This is the magnet body of a spring-applied brake inside a servo motor. Energised, it must pull a 90 mm armature back over a 0.2 mm gap against 330 N.

Take the pole face as datum, rearward positive.
- The potted 24 V coil is 46.2 to 66.8 mm in diameter and 13 long. Its leads leave rearward at radius 28.5 in a sleeve of 4.4 mm.
- Six springs, 6 mm in diameter, stand on a 78 mm circle; they need 13.5 mm from seat to applied armature.
- Three M4 screws on the same circle, midway between springs, enter 6.8 mm from the front. Three more enter 6.2 mm from behind.
- The motor's bracket meets you at 18 and centres you in a 40 mm bore, where a bearing begins at 20.
- A 27 mm circlip must pass through the middle at assembly.

The room is 93.5 mm across. Yearly need: 4,000.

The body is the magnetic circuit, so it is solid mild steel S235, turned from a sawn disc and zinc-plated against rust.

The coil groove runs from 46 to 67 mm in diameter and is 14 mm deep. That leaves a 4 mm floor. Pulling 330 N takes about 0.75 mWb, and the floor's narrowest ring, π × 46 × 4 = 578 mm², then works at 1.3 T, below saturation.

The bore of 31 mm lets the circlip through and leaves a full inner pole. The outside is 90 mm, like the armature.

Spring pockets are 6.4 mm wide and 13.3 mm deep; with the 0.2 mm gap that makes the 13.5 mm asked for. They keep 2.3 mm of steel toward the groove. The three screw holes are drilled right through and tapped M4, 8 mm deep from each face, so one hole serves both screws.

A spigot 1.5 mm high enters the 40 mm bore and stops 0.5 mm before the bearing.

The model, in build123d:

```python
"""Brake body."""

import math
from build123d import *

LEAD_IN = 0.5
SLIP = 0.04
PITCH = {2: 0.4, 2.5: 0.45, 3: 0.5, 4: 0.7, 5: 0.8, 8: 1.25}
CLEAR = {2: 2.4, 2.5: 2.9, 3: 3.4, 4: 4.5, 5: 5.5, 8: 9}


def polar(radius, angle):
    return radius * math.cos(math.radians(angle)), radius * math.sin(math.radians(angle))


def spaced(count, first=0):
    return [first + 360 / count * k for k in range(count)]


def bolt_circle(diameter, count, first=0):
    return [polar(diameter / 2, angle) for angle in spaced(count, first)]


REAR_BEARING = (17, 40, 12, 24.4)
BRAKE_D = 90
BRAKE_L = 18
BRAKE_BORE = 31
BRAKE_SPIGOT_L = 1.5
BRAKE_GROOVE_IN = 46
BRAKE_GROOVE_OUT = 67
BRAKE_GROOVE_DEPTH = 14
BRAKE_CIRCLE, BRAKE_ANGLES = 78, spaced(3, 30)
BRAKE_SCREWS, SPRING_SEATS = [polar(BRAKE_CIRCLE / 2, a) for a in BRAKE_ANGLES], bolt_circle(BRAKE_CIRCLE, 6)
SPRING_POCKET_D = 6.4
SPRING_POCKET = 13.3
BRAKE_LEAD_R = 28.5
BRAKE_LEAD_HOLE = CLEAR[4]
BRAKE_THREAD = 8


def outline(points, plane=Plane.XY):
    """A face from corners (x, y) or (x, y, radius)."""
    with BuildSketch(plane) as sketch:
        with BuildLine():
            Polyline(*[p[:2] for p in points], close=True)
        make_face()
        for x, y, radius in (p for p in points if len(p) > 2):
            fillet(sketch.vertices().sort_by_distance((x, y, 0))[0], radius)
    return sketch.sketch


def half_section(points):
    return outline([(p[0] / 2, *p[1:]) for p in points], Plane.XZ)


def tube_section(bore, outside, length, chamfer_out=0, chamfer_in=0):
    outer = [(outside - 2 * chamfer_out, 0), (outside, chamfer_out), (outside, length - chamfer_out), (outside - 2 * chamfer_out, length)]
    inner = [(bore + 2 * chamfer_in, length), (bore, length - chamfer_in), (bore, chamfer_in), (bore + 2 * chamfer_in, 0)]
    return list(dict.fromkeys(outer + inner))


def facing_rear(z, points):
    return [Location((x, y, z)) for x, y in points]


def facing_front(z, points):
    return [Location((x, y, z), (180, 0, 0)) for x, y in points]


BRAKE_SPIGOT_D = REAR_BEARING[1] - SLIP
BRAKE_BACK = [(BRAKE_SPIGOT_D - LEAD_IN, BRAKE_L + BRAKE_SPIGOT_L), (BRAKE_SPIGOT_D, BRAKE_L + BRAKE_SPIGOT_L - LEAD_IN / 2), (BRAKE_SPIGOT_D, BRAKE_L),
              (BRAKE_D - 2 * LEAD_IN, BRAKE_L), (BRAKE_D, BRAKE_L - LEAD_IN), (BRAKE_D, 0)]

with BuildPart() as body:
    revolve(half_section([*BRAKE_BACK, (BRAKE_BORE, 0), (BRAKE_BORE, BRAKE_L + BRAKE_SPIGOT_L)]), Axis.Z)
    revolve(half_section(tube_section(BRAKE_GROOVE_IN, BRAKE_GROOVE_OUT, BRAKE_GROOVE_DEPTH)), Axis.Z, mode=Mode.SUBTRACT)
    with Locations(*facing_front(0, SPRING_SEATS)):
        Hole(SPRING_POCKET_D / 2, SPRING_POCKET)
    with Locations(*facing_front(0, BRAKE_SCREWS), *facing_rear(BRAKE_L, BRAKE_SCREWS)):
        CounterBoreHole((4 - PITCH[4]) / 2, 4 / 2, BRAKE_THREAD, BRAKE_L / 2)  # drilled through, and tapped M4 from both faces
    with Locations(*facing_front(0, [(0, BRAKE_LEAD_R)])):
        Hole(BRAKE_LEAD_HOLE / 2)

result = body.part
```
